The presser foot of a sewing head is pushed down by a long coil spring round its bar. An operator must be able to change that force by hand, and this is the part to do it with.

- Bar: 8 mm, upright. It rises 14 mm when the foot lifts and needs guiding near its top.
- Spring: 11 mm outside, 1.4 mm wire, about 44 N. Its upper end should lie 2 mm below the arm's boss.
- Boss: 12.5 mm high, tapped M14 x 1 on the bar's axis. A 7 mm high nut on top locks the setting.
- The setting should allow at least 12 mm of further compression.
- A tape reel's flange turns 13 mm behind the bar's axis, just above the nut.
- 40 a year. Visible, touched daily.

One turned sleeve can do all of it: push the spring, guide the bar and serve as the knob. The bore is 8.1 mm, a sliding fit for the bar. The lower end is a flat ring wide enough for the 11 mm spring.

The thread's length adds up from its neighbours: 2 mm under the boss, 12.5 in it, 7 in the nut, and 14.5 mm left to screw down, so 36 mm in all. The M14 thread leaves a wall of about 2.3 mm round the bore.

Above a short neck follows a knob of 18 mm. Its radius of 9 leaves 4 mm to the reel's flange; a larger one would be easier to grip but would come too close. Everything is turned from one bar, so I choose free-cutting steel, and nickel plating because hands touch it.

CAD program (FreeCAD, mm):

```python
"""Regulator."""

import FreeCAD as App
import Part
from FreeCAD import Vector

BAR_D = 8
REGULATOR_D = 14
REGULATOR_BORE = BAR_D + 0.1
REGULATOR_THREAD = 36


def turned(points):
    """Revolves (radius, z) about the z axis."""
    corners = [Vector(x, 0, z) for x, z in points]
    face = Part.Face(Part.makePolygon(corners + corners[:1]))
    return face.revolve(Vector(0, 0, 0), Vector(0, 0, 1), 360)


r, bore, end = REGULATOR_D / 2, REGULATOR_BORE / 2, REGULATOR_THREAD
result = turned([(bore, 0), (r - 0.7, 0), (r, 0.7), (r, end), (r - 0.8, end), (r - 0.8, end + 2), (9, end + 2), (9, end + 9), (8, end + 10), (bore, end + 10)])  # M14 x 1; sets 32 to 60 N

Part.show(result)
```
